The turning neck of a robot's head runs in two sealed 20 x 32 x 7 mm ball bearings, both in one 32 mm bore. The lower outer ring rests on a step in the bore; the upper one has nothing under it, and must be held with its lower face 43 mm above the lower bearing's upper face. The inner rings, up to 23.8 mm across, turn with the neck and must stay free. Head and visitors press down with up to 100 N. The place is dry and indoors, and 20 sets are built a year.

The load comes down through the upper bearing's outer ring and must reach the lower one, so a plain tube between the two outer rings is enough. It is turned from 6061-T6 bar and faced to 43 mm. Parallel ends matter more than strength, because a skewed end would tilt the upper ring.

The outside is 31.9 mm, so it drops into the 32 mm bore by hand and still stays central. The bore is 28 mm. That leaves a wall of almost 2 mm, and 2.1 mm of air around the turning inner rings. With its edges broken by 0.4 mm, 1.15 mm of the wall stands on the outer rings. That is 108 mm², so 100 N gives about 0.9 MPa.

CAD program (OpenSCAD, mm):

```openscad
// Neck spacer.

$fn = 96;

BREAK = 0.4;  // lead-in on turned edges
BEARING_D = 32;
SHOULDER_BORE = 28;
NECK_BEARING_W = 7;
NECK_BEARING_Z = 905;
SHELL_TOP = 962;

HOUSING_SEAT = SHELL_TOP - NECK_BEARING_Z;

// A turned ring with its square corners broken.
module ring(outer, inner, length, size = BREAK) {
    wall = (outer - inner) / 2;
    rotate_extrude()
        translate([inner / 2, 0])
            hull() {
                translate([size, 0]) square([wall - 2 * size, length]);
                translate([0, size]) square([wall, length - 2 * size]);
            }
}

ring(BEARING_D - 0.1, SHOULDER_BORE, HOUSING_SEAT - 2 * NECK_BEARING_W);
```
